- A thumb moves this shutter up to open the refill port of a pH electrode, and down to close it.
- Sizes in mm; heights from the head's underside, distances forward from its axis.
- Rails: a dovetail with its face at 7.9, 9.2 wide. Its edges are 1 deep, then undercut at 22 degrees to a core of 7.2 radius. Flat shoulders beside it lie at 5.1. All sides lean in by 0.6 degrees upwards from height 4.
- Stops: a ledge at 4 and a cap at 24.5; travel 6.
- Port: 3.5 bore at height 13.5, filled from the front.
- Carries a rubber seal: pad 5.6 x 1.4, waist 4.2 x 1.3, outer head 6.2. The free pad's face lies at 7.5, centred on the port when shut.
- Up to height 6 it stands in a holder's mouth 13 wide.
- Thumb force about 4 N, estimated; KCl and 70% ethanol.
- 3,000 a year.

Between ledge and cap there are 20.5 mm, and the travel takes 6, so the slider is 14.5 mm tall and needs no stops of its own. Acetal slides on the rails without grease and withstands KCl solution and ethanol.

It is injection moulded. The core draws out along the dovetail, so the hooks need no side action; one slide forms the front, the notch and the seal's seat.

- **Hooks:** they reach about 1 mm behind each rail. Shut, their sloping flanks have no clearance, while the other faces have 0.2 mm or more. The seal pushes the slider outwards and so takes up its play.
- **Notch:** 4 mm wide, with its round end centred 3.5 mm above the foot. Raised, it bares the 3.5 mm port with 0.25 mm to spare all round.
- **Seal's hole:** 9.5 mm above the foot, which puts it over the port when the foot is on the ledge. The web there is 1.3 mm thick, to fill the seal's waist.
- **Width:** 11.6 mm leaves 0.7 mm a side in the holder's mouth.
- **Front:** crowned for the thumb.

CAD program (CadQuery, mm):

```python
"""Slider."""

import cadquery as cq

WALL, DRAFT, PLAY = 2.5, 0.6, 0.2
HEAD_D = 16
BODY_H = 24.5
COLLAR_H = 4
TRACK_R, TRACK_SIDE, TRACK_FACE, RAIL_TOP, RAIL_EDGE, RAIL_ROOT, RAIL_SLOPE = 7.2, 5.1, 7.9, 4.6, 1, 2.6, 0.4
PORT_Z = 13.5
STROKE = 6
SLIDER_W, SLIDER_H, SLIDER_EDGE, SLIDER_CROWN, NOTCH_W = 11.6, BODY_H - COLLAR_H - STROKE, 9.7, 11.1, 4
SEAL_D = 6.2
SEAL_WAIST = 4.2
SEAL_STEPS = (7.5, 8.9, 10.2, 11.6)


def rounded(corners):
    """A face through corners (x, y) or (x, y, radius)."""
    points = [corner[:2] for corner in corners]
    face = cq.Sketch().polygon([*points, points[0]])
    for x, y, radius in (corner for corner in corners if len(corner) == 3):
        face.reset().vertices(cq.selectors.NearestToPointSelector((x, y, 0))).fillet(radius)
    return face.reset()


def both_sides(corners):
    """The right half of an outline, and its mirror image."""
    return [*corners, *[(-x, *rest) for x, *rest in reversed(corners) if x]]


def track(gap, height):
    """The head's front with its dovetail, grown by a gap, but not at the flanks, which the seal draws together."""
    flank = [(x, RAIL_EDGE - TRACK_FACE + (RAIL_TOP - x) * RAIL_SLOPE) for x in (RAIL_TOP + gap, RAIL_ROOT)]
    rail = rounded(both_sides([(RAIL_TOP + gap, -TRACK_FACE - gap, 0.3 + gap), *flank]))
    return (
        cq.Workplane("XY")
        .circle(TRACK_R + gap)
        .extrude(height, taper=DRAFT)
        .union(cq.Workplane("XY").placeSketch(rail).extrude(height, taper=DRAFT))
    )


def slider_groove():
    """The room for the dovetail, and for the seal's pad."""
    pad = rounded(both_sides([(SEAL_D / 2, -SEAL_STEPS[1] - 0.1), (SEAL_D / 2, 0)]))
    return (
        track(PLAY, SLIDER_H)
        .union(cq.Workplane("XY").placeSketch(pad).extrude(SLIDER_H - 1.5, taper=DRAFT))
        .translate((0, 0, BODY_H - SLIDER_H))
    )


foot = BODY_H - SLIDER_H
plan = rounded(both_sides([(0, -SLIDER_CROWN - 0.8, 14), (SLIDER_W / 2, -SLIDER_EDGE, 1.2), (SLIDER_W / 2, -TRACK_SIDE - PLAY)]))
# crowned for the thumb
profile = rounded([(0, foot), (-SLIDER_EDGE, foot), (-SLIDER_CROWN - 2, PORT_Z + STROKE, 7), (-SLIDER_EDGE, BODY_H), (0, BODY_H)])
crown = cq.Workplane("YZ").placeSketch(profile).extrude(SLIDER_W, both=True)

notch = (
    cq.Workplane("XZ")
    .center(0, foot)
    .slot2D(2 * (PORT_Z - foot) + NOTCH_W, NOTCH_W, 90)
    .extrude(HEAD_D)
)
port = cq.Workplane("XZ").center(0, PORT_Z + STROKE).circle(SEAL_WAIST / 2).extrude(HEAD_D)
recess = (
    cq.Workplane("XZ")
    .workplane(offset=SEAL_STEPS[2])
    .center(0, PORT_Z + STROKE)
    .circle(SEAL_D / 2)
    .extrude(WALL)
)

result = (
    cq.Workplane("XY", origin=(0, 0, foot))
    .placeSketch(plan)
    .extrude(SLIDER_H, taper=DRAFT)
    .intersect(crown)
    .cut(slider_groove())
    .cut(notch)
    .cut(port)
    .cut(recess)
)
```
